Water must not escape sideways from the scrub head, so a rubber blade trails along each end of it. You are designing the rigid backing that holds this blade.

Measure fore and aft from the head's middle, and up from the floor. Two posts with M8 threads stand out from the head's end at ±245 mm, 85 mm up; they end 7 mm outside the belt cover. The blade is 528 mm long and 4 mm thick, reaches from the floor to 116 mm, and has clearance holes for the heads of the post screws. A thin band clamps it with M5 x 10 screws at -190, 0 and 190 mm, 66 mm up. Blade and band together are 5.5 mm.

The head may sink 15 mm as its brushes wear. Side drag on the blade: 100 N. 1,000 a year.

The blade needs a straight, flat back between two posts, so a plain plate does it: 520 x 76 mm, cut by laser from 4.76 mm S235 and painted. It stops 4 mm short of the blade at each end, so no steel corner stands out past the rubber.

The lower edge is 36 mm up. With the head sunk 15 mm there are still 21 mm below it, and the blade keeps a free length that can bend.

100 N of drag over the 490 mm between posts gives 100 x 490 / 8 = 6,125 N mm, or 23 MPa across the middle hole. The drag pulls at the floor, 85 mm below the posts, so the plate also takes 50 x 85 = 4,250 N mm at each post. On a strip 30 mm wide, less the 9 mm hole, that is 54 MPa, the highest stress in the plate and still far below the 235 MPa at which S235 yields. Strength does not set the thickness; the M5 threads do. The screws reach 4.5 mm past band and blade, so they fill the plate without poking out toward the belt cover.

The post holes are plain, 9 mm. Carrier, blade and band come off together with two screws when a brush is changed, or the blade alone with three.

The part in CadQuery (millimetres):

```python
"""Skirt carrier."""

import cadquery as cq

PLATE_5 = 4.76
PLATE_6 = 6.35
HOOD_HALF = 460
SIDE_FACE = HOOD_HALF + PLATE_6
SKIRT_SPACER, SKIRT_LEVELS, SKIRT_POSTS, SKIRT_SCREWS, SKIRT_SCREW_Z = 35, (36, 112), [(-245, 85), (245, 85)], (-190, 0, 190), 66
SKIRT_X, SKIRT_HALF = SIDE_FACE + SKIRT_SPACER, 264


def side_plane(x):
    """Sketch plane across the machine's width: u forward, v up."""
    return cq.Workplane("YZ", origin=(x, 0, 0))


carrier = (
    side_plane(SKIRT_X)
    .center(0, sum(SKIRT_LEVELS) / 2)
    .rect(2 * (SKIRT_HALF - 4), SKIRT_LEVELS[1] - SKIRT_LEVELS[0])
    .extrude(PLATE_5)
    .edges("|X")
    .fillet(8)
)
posts = side_plane(SKIRT_X).pushPoints(SKIRT_POSTS).circle(9 / 2).extrude(PLATE_5)
screws = (
    side_plane(SKIRT_X)
    .pushPoints([(v, SKIRT_SCREW_Z) for v in SKIRT_SCREWS])
    .circle(5 / 2)
    .extrude(PLATE_5)
)

result = carrier.cut(posts).cut(screws)
```
